A wafer lift's shaft stands end to end on a post, and this right-hand half of a split clamp joins them so that the shaft can be taken off; 200 a year, in air of 45 °C. Both are 12 mm thick, with end collars 13.8 mm across and 3 mm high that meet at the joint plane, and the left half, 18 mm thick, ends 0.5 mm left of the axis and has holes for M4 screws on 1.2 mm lock washers, 10 mm in front and behind, 8.5 mm below and 11.5 mm above the joint. The clamp carries 35 N of upward pull and a hand's push of 100 N, 160 mm above the joint; a shoulder on the post lies 16 mm below the joint, a tube 16 mm behind the axis, and the left half's top, 23.5 mm above the joint, is the lift's hard stop, which this half must stay below.

Bending is the real load: 100 N x 160 mm = 16 N·m at the joint. Taken over the 11.9 mm of bore below the collars, that is at least 1.3 kN on the lower pair of screws, or 0.67 kN on each M4. The half is 13.5 mm thick and threaded right through, so M4 x 30 screws find almost 10 mm of thread in the aluminium.

It is milled from 6061-T6, 29 mm deep and 33 mm high. The depth leaves 1.5 mm to the tube behind, and the top ends 5.5 mm below the hard stop. The face starts 0.5 mm from the axis, so a 1 mm gap remains between the halves and the screws close the bore on the shaft, not the halves on each other.

A recess 14.4 mm wide and 6.2 mm high traps both collars, so the shaft can't pull out even if the grip slips. It lies 1.5 mm below the middle of the screw pattern; turned upside down, the half won't go on.

CAD program (OpenSCAD, mm):

```openscad
// Coupling cap. The shaft's axis is x = y = 0, with +x to the right and +y behind; z = 0 is the underside, 15 mm below the joint.
// COUPLING_Z and POST_TOP are heights in the whole lift.

$fn = 96;

SHAFT_D = 12;  // the shank bears 100 N across the head, and runs down into the coupling
COUPLING_Z = 278;
COUPLING_D = 29;
COUPLING_GAP = 1;
COUPLING_CAP_W = 13.5;
COUPLING_CAP_H = 33;
COUPLING_SCREWS = [for (y = [-10, 10], z = [6.5, 26.5]) [y, z]];
POST_TOP = COUPLING_Z + 15;  // off the middle of the screws, so that neither half fits upside down
COLLAR_D = 13.8;  // post and shaft butt with collars that the coupling traps
COLLAR_T = 3;
COLLAR_PLAY = 0.1;
COLLAR_RECESS_D = COLLAR_D + 0.6;
COLLAR_RECESS_H = 2 * (COLLAR_T + COLLAR_PLAY);

hole = 4;
eps = 0.01;

module half() {
    difference() {
        translate([COUPLING_GAP / 2, -COUPLING_D / 2, 0])
            cube([COUPLING_CAP_W, COUPLING_D, COUPLING_CAP_H]);

        translate([0, 0, -eps])
            cylinder(d = SHAFT_D, h = COUPLING_CAP_H + 2 * eps);

        translate([0, 0, POST_TOP - COUPLING_Z])
            cylinder(d = COLLAR_RECESS_D, h = COLLAR_RECESS_H, center = true);

        for (p = COUPLING_SCREWS)
            translate([COUPLING_GAP / 2 - eps, p[0], p[1]])
                rotate([0, 90, 0])
                    cylinder(d = hole, h = COUPLING_CAP_W + 2 * eps);
    }
}

half();
```
